This block holds a transformer's five input clamps, at 7.5 mm pitch. Datum: the rail's top front edge; depths run forward.

- **Rail:** 2.4 mm thick, 10 high; 6.3 x 2.8 mm pockets behind the poles, dovetail grooves between them (neck 2.0, depth 1.5, flanks 30°).
- **Cage:** 6 x 5.7 mm, centred at depth 8.2, rises 3.5. Open, its wire space is 4.0 wide, from height -4.1 to -0.5.
- **Screw:** domed 5.6 mm head, top at 9.4. It leaves its thread 2.25 higher and must stay captive.
- **Bar:** leg at depth 3, wings 5.9 wide from -9.4 to -3; solder eye at depth 13.2, top at -13.75.
- **Cover:** pushed over each eye from the front, 5.4 mm wide inside. It hangs by a tenon 3 mm wide and 1 high, top at -7.6, which reaches back to depth 14.05. Two barbs at depth 13.0, 4.6 mm apart, must snap in to keep it on; its front wall's inside is at depth 15.9.
- **Marker:** 4.4 mm strip, on top.

Wires to 4 mm² enter in front; driver (0.5 N·m) and probe from above. 415 V, V0, 40 °C. 10,000 yearly.

Five clamps in one block call for many small pockets and some spring, so it is injection moulded in PA6 V0. The pockets open downward for bar, cage and screw; only the front needs a slide, for the wire funnels, the slots that hold the covers and the recess under the marker's lip.

- **Wells:** 6.6 x 6.35 mm at the mouth, narrowing by draft. They guide the cage and keep it from turning.
- **Funnels:** they narrow to 3.6 x 3.2 mm, 0.2 mm inside the open cage all round, so no edge stops a strand.
- **Screws:** a 5 mm driver hole holds back the 5.6 mm head. The roof, at 11.4 mm, gives the dome about 2.4 mm of rise, so the thread lets go first.
- **Probe:** a 5 x 3 mm opening leads to each bar.
- **Rail:** four dovetails stop tipping and shifting; five tongues snap underneath.
- **Bars:** plastic staked under their wings holds them.
- **Underside:** it slopes up toward the front. The blocks that hold the covers end 2.75 mm above the eyes, away from the soldering iron.

The part in build123d (millimetres):

```python
"""Input housing, as it is once its bars are staked in; the mould makes moulded_housing(), whose grooves are still open."""

from math import hypot, radians, tan
from build123d import *

DRAFT, BLEND = 0.5, 0.6
LEAN = tan(radians(DRAFT))
STANDING = (Align.CENTER, Align.MIN)
PITCH = 7.5
RAIL_H = 10
RAIL_T = 2.4
DOVETAIL_NECK = 1.8
DOVETAIL_D = 1.4
DOVETAIL_FLANK = 30
DOVETAIL_NOSE = 1.5
IN_POLES = 5
BLOCK_D, BLOCK_TOP, BLOCK_FOOT, BLOCK_KNEE, BLOCK_END, BLOCK_STEP = 15.3, 15, -13, 6, 0.55, 0.45
APRON_D = 16.8
APRON_TOP = -7.6
APRON_T = 0.9
RIB_TOP = 3.8
KEEPER_W = 5.3
KEEPER_T = 2.8
KEEPER_FOOT = -11
APRON_PLAY = 0.1
TENON_W, TENON_L, TENON_T = 3, 2.3, 1
BROW_D, BROW_Z, BROW_R = 16.3, 12, 0.8  # the lip in front of the marker
MOUTH_W, MOUTH_LOW, MOUTH_HIGH = 5.8, -7.1, 4.7  # wire funnel
THROAT_W, THROAT_H, THROAT_D, THROAT_Z = 3.6, 3.2, 11.2, -2.3  # 0.2 inside the open clamp all round, so no edge stops the wire
SCREW_D, DRIVER_HOLE, PROBE_D, PROBE_W, PROBE_L = 8.2, 5, 3, 5, 3  # the two openings on top
SEAM, GROOVE_D, GROOVE_W, GROOVE_DEPTH, PIP, PIP_Z = 0.4, 9.3, 1.4, 0.6, 1.6, 6.5
HOOK_W, HOOK_D, HOOK_H, HOOK_R, HOOK_WINDOW = 4.6, 4, 4.2, 1.5, 2.6
FIN_W, FIN_D, FIN_H = 0.9, 3, 3.8  # between the hooks
TONGUE_L, TONGUE_TIP, HOOK_PLAY, CATCH, CATCH_W = 12.5, 1, 0.2, 0.9, 2.3
WELL_W, WELL_L, WELL_TOP, HEAD_ROOM, NECK_W, PROBE_Z, SHOULDER_Z = 6.6, 6.35, 8, 5.9, 4, -1, -3
ROOF_Z = 11.4  # a screw that is opened too far runs out of its thread before its head gets here
CORING_W, CORING_L, CORING_Z = 6, 2, 5
KEEPER_D = APRON_D - APRON_T - KEEPER_T
MARKER_D = 10.9
MARKER_W = 4.4
MARKER_TILT = 10
BAR_T = 1.5
BAR_TOP = 1
WING_W, WING_FOOT, WING_PLAY, STAKE_T, STAKE_REACH = 5.9, -9.4, 0.3, 1.8, 1.3
TAG_W = 1.8  # leaves 5.7 of air between poles; the creepage from wing to wing is over 7


def both_sides(half):
    """An outline that is symmetric about its upright axis."""
    return [*half, *[(-u, v) for u, v in reversed(half) if u]]


def drafted_box(y, wide, long, start, end, corner=0):
    """A box that narrows by the draft from the height start to the height end."""
    with BuildPart() as box:
        with BuildSketch() as plan:
            Rectangle(wide, long)
            if corner:
                fillet(plan.vertices(), corner)
        extrude(amount=abs(end - start), taper=DRAFT)
    return Location((0, y, start), (0, 180 if end < start else 0, 0)) * box.part


def dovetail(play=0):
    """Stands between two poles and slides down a groove in the rail, so that the block neither tips nor shifts"""
    flank = tan(radians(DOVETAIL_FLANK))
    with BuildPart() as key:
        for z, less in ((0, 0), (-RAIL_H, RAIL_H * LEAN), (-RAIL_H - DOVETAIL_NOSE, DOVETAIL_NOSE / 4)):
            with BuildSketch(Plane.XY.offset(z)):
                Polygon(*both_sides([(DOVETAIL_NECK / 2 + (play - less) * hypot(1, flank) + y * flank, y)
                                     for y in (-SEAM, DOVETAIL_D + play - less)]), align=None)
        loft(ruled=True)
    return key.part


def pole_hook():
    """Hangs on the rail's bar; its tongue springs back and catches under the bar."""
    inside = RAIL_T + HOOK_PLAY
    tip, under = inside + TONGUE_L * LEAN, -RAIL_H - HOOK_PLAY
    with BuildPart() as hook:
        with BuildSketch(Plane.YZ) as side:
            Polygon((-SEAM, 0), (inside, 0), (tip, -TONGUE_L), (tip + TONGUE_TIP, -TONGUE_L), (HOOK_D, 0),
                    (HOOK_D - HOOK_H * LEAN, HOOK_H), (-SEAM, HOOK_H), align=None)
            fillet(side.vertices().group_by(Axis.Y)[-1].sort_by(Axis.X)[-1], HOOK_R)
        extrude(amount=HOOK_W / 2, both=True)
        with BuildSketch(Plane.XZ):
            Polygon(*both_sides([(HOOK_W / 2 - abs(z) * LEAN, z) for z in (-TONGUE_L, 0, HOOK_H)]), align=None)
        extrude(amount=HOOK_D, both=True, mode=Mode.INTERSECT)
        with BuildSketch(Plane.YZ):
            Polygon((tip, -TONGUE_L), (tip + TONGUE_TIP / 2, under), (tip - CATCH, under), align=None)
        extrude(amount=CATCH_W / 2, both=True)
    return hook.part


def apron_keeper():
    """A short block under each funnel, well above the solder eye: the apron stops on its front and snaps behind it."""
    return drafted_box(-KEEPER_D - KEEPER_T / 2, KEEPER_W, KEEPER_T, APRON_TOP, KEEPER_FOOT)


def apron_tenon(play=0):
    """The apron hangs by this in its keeper."""
    with BuildPart() as tenon:
        with Locations((0, APRON_T / 2 - APRON_D, APRON_TOP)):
            Box(TENON_W + 2 * play, TENON_L + 2 * play, TENON_T + play, align=(Align.CENTER, Align.MIN, Align.MAX))
    return tenon.part


def upper_hollows():
    """What is open to the top of one pole."""
    with BuildPart() as hollows:
        with BuildSketch(Plane.XY.offset(BLOCK_TOP)), Locations((0, -SCREW_D)):
            Circle(DRIVER_HOLE / 2)  # smaller than the head, so the screw is captive
        extrude(amount=ROOF_Z - BLOCK_TOP, taper=2 * DRAFT)
        add(drafted_box(-PROBE_D, PROBE_W, PROBE_L, BLOCK_TOP, PROBE_Z, BLEND))  # a test probe reaches the bar here
        add(drafted_box(-MARKER_D - MARKER_W / 2, CORING_W, CORING_L, BLOCK_TOP, CORING_Z, BLEND))  # under the marker
        add(drafted_box(RAIL_T - CATCH / 2, HOOK_WINDOW, 2 * CATCH, HOOK_H, -RAIL_H - HOOK_PLAY))  # over the hook's catch
    return hollows.part


def lower_hollows():
    """What is open to the underside of one pole: bar, cage and screw go in here."""
    with BuildPart() as hollows:
        add(drafted_box(-SCREW_D, WELL_W, WELL_L, BLOCK_FOOT, WELL_TOP))  # guides the cage
        add(drafted_box(-PROBE_D - BAR_T, NECK_W, 3 * BAR_T + WING_PLAY, BLOCK_FOOT, BAR_TOP + WING_PLAY))  # the bar's leg
        add(drafted_box(-PROBE_D, WING_W + WING_PLAY, BAR_T + WING_PLAY, BLOCK_FOOT, SHOULDER_Z))  # the bar's wings
        with BuildSketch(Plane.XY.offset(WELL_TOP)), Locations((0, -SCREW_D)):
            Circle(HEAD_ROOM / 2)
        extrude(amount=ROOF_Z - WELL_TOP, taper=DRAFT)
    return hollows.part


def wire_funnel():
    with BuildPart() as funnel:
        with BuildSketch(Plane.XZ.offset(APRON_D)), Locations((0, MOUTH_LOW)):
            Rectangle(MOUTH_W, MOUTH_HIGH - MOUTH_LOW, align=STANDING)
        with BuildSketch(Plane.XZ.offset(THROAT_D)), Locations((0, THROAT_Z)):
            Rectangle(THROAT_W, THROAT_H)
        loft(ruled=True)
    return funnel.part


def moulded_housing(poles):
    end = poles * PITCH / 2 + BLOCK_END
    brow_top = BLOCK_TOP - (BROW_D - MARKER_D) * tan(radians(MARKER_TILT))
    with BuildPart() as housing:
        with BuildSketch(Plane.YZ) as side:
            Polygon((0, 0), (-PIP_Z * LEAN, PIP_Z - BLOCK_STEP), (-BLOCK_STEP, PIP_Z), ((PIP_Z - BLOCK_TOP) * LEAN - BLOCK_STEP, BLOCK_TOP),
                    (-MARKER_D, BLOCK_TOP), (-BROW_D, brow_top), (-BROW_D, BROW_Z),
                    (-BLOCK_D, BROW_Z), (-BLOCK_D, APRON_TOP), (-BLOCK_KNEE, BLOCK_FOOT), (BLOCK_FOOT * LEAN, BLOCK_FOOT), align=None)
            fillet(side.vertices().group_by(Axis.X)[0], BROW_R)
        extrude(amount=end, both=True)
        with BuildSketch(Plane.XZ):
            Polygon(*both_sides([(end - abs(z) * LEAN, z) for z in (BLOCK_FOOT, 0, BLOCK_TOP)]), align=None)
        extrude(amount=APRON_D, mode=Mode.INTERSECT)
        with BuildSketch(Plane.YZ):  # what the funnels leave of this stands between them as ribs
            Polygon((-APRON_D, APRON_TOP), (-BLOCK_D, APRON_TOP), (-BLOCK_D, RIB_TOP), (-APRON_D, RIB_TOP - BROW_R), align=None)
        extrude(amount=poles * PITCH / 2, both=True)
        for y, low, high in ((-APRON_D, APRON_TOP, RIB_TOP), (-BLOCK_D, RIB_TOP, BROW_Z), (-BLOCK_STEP, PIP_Z, BLOCK_TOP)):
            with BuildSketch(Plane.XY.offset(low)), Locations((0, y)), GridLocations(PITCH, 0, poles - 1, 1):
                Rectangle(SEAM, SEAM, rotation=45)  # seams between the poles
            extrude(amount=high - low, mode=Mode.SUBTRACT)
        with GridLocations(PITCH, 0, poles - 1, 1):
            add(drafted_box(0, PIP, PIP, 0, PIP_Z))  # the pips between the hooks run down to the parting
            add([drafted_box(FIN_D / 2, FIN_W, FIN_D, 0, FIN_H), dovetail()])
        with BuildSketch(Plane.XY.offset(BLOCK_TOP)), Locations((-end, -GROOVE_D), (end, -GROOVE_D)):
            Rectangle(2 * GROOVE_DEPTH, GROOVE_W)
        extrude(amount=-BLOCK_TOP, taper=DRAFT, mode=Mode.SUBTRACT)
        with GridLocations(PITCH, 0, poles, 1):
            add([pole_hook(), apron_keeper()])
            for hollow in (upper_hollows(), lower_hollows(), wire_funnel(), apron_tenon(APRON_PLAY)):
                add(hollow, mode=Mode.SUBTRACT)
    return housing.part


poles = IN_POLES

groove = BAR_T + WING_PLAY
with BuildPart() as housing:
    add(moulded_housing(poles))
    with BuildSketch(Plane.XY.offset(WING_FOOT)), Locations((0, -PROBE_D - groove / 2)), GridLocations(PITCH, 0, poles, 1):
        Rectangle(WING_W + WING_PLAY, groove, align=STANDING)
        Rectangle(TAG_W, groove - WING_PLAY / 2, align=STANDING, mode=Mode.SUBTRACT)
    extrude(amount=-STAKE_T)
    with BuildSketch(Plane.XY.offset(BLOCK_FOOT)), Locations((0, -PROBE_D)), GridLocations(PITCH, 0, poles, 1):
        Rectangle(WING_W + WING_PLAY, groove + 2 * STAKE_REACH)
        Rectangle(TAG_W + WING_PLAY, groove + 2 * STAKE_REACH, mode=Mode.SUBTRACT)
    extrude(amount=STAKE_T, mode=Mode.SUBTRACT)

result = housing.part
```
